An oil cooler hangs on rubber mounts, and each needs a firm thread in the end wall of an aluminium tank filled with oil at up to 10 bar and 130 °C. The wall is 3.5 mm thick with a 10.2 mm hole; from its outer face, tube ends begin 16 mm inward, and the mount brings an M6 stud 10 mm long and a hexagon 14 across flats that seats against this part. In the worst case the mount pushes sideways with 300 N, 8 mm beyond that seating face, and 60,000 parts are needed a year.

The thread must hold a 10 mm stud without opening a path for oil, so the seat is a blind bush, turned from 6061-T6 bar and welded to the tank outside.

A 10 mm shank centres it in the hole. The flange, 16 across and 4 thick, gives the weld a land and lifts the mount clear of the bead.

The bush is 18.5 long and reaches 14.5 into the tank, 1.5 short of the tubes. The thread runs 13.5 deep and its drilling 15.5, so the tap's lead lies beyond the stud and 3 mm of solid end remains. Tapping follows welding, which would distort a finished thread.

The side load acts 12 mm from the tank wall. Even if the threaded shank carried it alone, it would see 300 × 12 / 85 mm³ = 42 MPa, against 110 beside a weld.

CAD program (CadQuery, mm):

```python
"""Mount seat. Z = 0 is the face that the mount seats on, 4 outside the tank wall's outer face; -Z points into the tank."""

import cadquery as cq

STUD_D = 6
STUD_L = 10
SEAT_D, SEAT_L, SEAT_FLANGE_D, SEAT_FLANGE_T, SEAT_CHAMFER = 10, 18.5, 16, 4, 0.4
SEAT_DRILL, SEAT_TAP_L, SEAT_DEPTH = 5, STUD_L + 3.5, STUD_L + 5.5  # the tap's lead lies beyond the stud

seat = (
    cq.Workplane("XY")
    .circle(SEAT_D / 2)
    .extrude(-SEAT_L)
    .union(cq.Workplane("XY").circle(SEAT_FLANGE_D / 2).extrude(-SEAT_FLANGE_T))
    .faces("<Z or >Z")
    .edges()
    .chamfer(SEAT_CHAMFER)
    .faces(">Z")
    .workplane(origin=(0, 0, 0))
    .cskHole(STUD_D, STUD_D + 2 * SEAT_CHAMFER, 90, SEAT_TAP_L)
    .faces(">Z")
    .workplane(origin=(0, 0, 0))
    .hole(SEAT_DRILL, SEAT_DEPTH)
)

result = seat
```
